- In a robot finger, this part makes the tip curl as the first joint bends. It ties the tip to the fixed frame, crossing the finger on the way.
- Datum: the knuckle axis, finger straight; x toward the back of the hand, z up.
- Frame pin: Ø2 at x 4.5, z −3.
- Tip pin: Ø2 at x −4.5, z −45.
- The part turns on both pins.
- The tip's joint pin, Ø2 at x 0, z −42, passes through the same plane and must stay clear.
- So does the knuckle pin, Ø2 on the datum axis, and it must stay clear too while the finger bends there from 0 to 80°.
- Width across the finger: a gap of 1.5 mm between the frame's side and the finger's cheek.
- Load: about 100 N, pulling while the finger grips.
- 480 a year.

The two pins are 42.95 mm apart and the gap is 1.5 mm, so this is a thin flat strip with two holes. I cut it by laser from 1 mm stainless sheet. That leaves 0.5 mm of play in the gap, and the finger's cheek keeps the link on its pins without clips.

The laser's edge is too rough for a pivot, so both holes are reamed to 2.04 mm. Play here shows up directly as a loose fingertip.

The ends have a radius of 2.2 mm, which leaves 2.36 mm² beside each hole: 100 N gives 42 MPa. The shank is 2.4 mm wide, so it is about as strong as the eyes. It also has to be slim, because its centre line passes 3.8 mm from the joint pin's axis with the finger straight, and only 3.0 mm from the knuckle pin's at 80° of bend. That leaves 0.8 mm between the shank and the knuckle pin; a shank as wide as the eyes would hit it.

304 needs no coating that would wear off in the holes. The link is the same at both ends and on both faces, so it can't be fitted the wrong way round.

The model, in build123d:

```python
"""Finger link. The origin is on the frame pin's axis, not the knuckle's, and the link hangs straight down from it, along -z; y is from the finger's middle."""

import math
from itertools import pairwise
from typing import NamedTuple
from build123d import *

SLIP = 0.04
WAYS = {"+x": (1, 0, 0), "-x": (-1, 0, 0), "+y": (0, 1, 0), "-y": (0, -1, 0), "+z": (0, 0, 1), "-z": (0, 0, -1)}
CUT = Mode.SUBTRACT


class Hub(NamedTuple):
    """A circle that an outline wraps."""
    u: float
    v: float
    r: float


def profile(*corners):
    """A face from corners in counter-clockwise order: (u, v), (u, v, fillet radius) or a Hub."""
    wraps, lines, edges = [c.r if isinstance(c, Hub) else 0 for c in corners], [], []
    for (a, ra), (b, rb) in pairwise([*zip(corners, wraps), (corners[0], wraps[0])]):
        run = Vector(b[0] - a[0], b[1] - a[1])
        out = run.normalized().rotate(Axis.Z, -math.degrees(math.acos((ra - rb) / run.length)))
        lines.append([Vector(*a[:2]) + out * ra, Vector(*b[:2]) + out * rb])
    ways = [(b - a).normalized() for a, b in lines]
    for k, c in enumerate(corners):
        if len(c) > 2 and not wraps[k]:
            back = c[2] * math.tan(math.radians(ways[k - 1].get_angle(ways[k])) / 2)
            lines[k - 1][1], lines[k][0] = lines[k - 1][1] - ways[k - 1] * back, lines[k][0] + ways[k] * back
    for k, c in enumerate(corners):
        if len(c) > 2:
            edges.append(Edge.make_tangent_arc(lines[k - 1][1], ways[k - 1], lines[k][0]))
        if (lines[k][1] - lines[k][0]).length > 1e-6:
            edges.append(Edge.make_line(*lines[k]))
    return Face(Wire(edges))


def mirrored(*half):
    """A face that is symmetric about u = 0, from the corners of its right half, bottom to top."""
    return profile(*half, *(Hub(-c.u, c.v, c.r) if isinstance(c, Hub) else (-c[0], *c[1:]) for c in half[::-1] if c[0]))


def disc(u, v, r):
    return Face(Wire.make_circle(r, Plane((u, v, 0))))


def prism(axis, a, b, face):
    """The face drawn out along an axis from a to b. Its u, v are y, z along x; x, z along y; x, y along z."""
    plane = {"x": Plane.YZ.offset(a), "y": Plane.XZ.offset(-a), "z": Plane.XY.offset(a)}[axis]
    return Solid.extrude(plane.location * face.face(), Vector(WAYS["+" + axis]) * (b - a))


def slab(axis, a, b, *faces, mode=Mode.ADD):
    add([prism(axis, a, b, f) for f in faces], mode=mode)


PHALANX = 42
FINGER_PIN = 2
FINGER_LINK = (3.15, 4.15)
ANCHOR = (4.5, -3)
CURL = (-4.5, -3)


def pin_holes(spots, d, a, b):
    slab("y", a, b, *(disc(*p, d / 2) for p in spots), mode=CUT)


LINK_LENGTH = math.dist(ANCHOR, (CURL[0], CURL[1] - PHALANX))

with BuildPart() as link:
    slab("y", *FINGER_LINK, mirrored(Hub(0, -LINK_LENGTH, 2.2), (1.2, 4 - LINK_LENGTH, 2), (1.2, -4, 2), Hub(0, 0, 2.2)))
    pin_holes([(0, 0), (0, -LINK_LENGTH)], FINGER_PIN + SLIP, *FINGER_LINK)

result = link.part
```
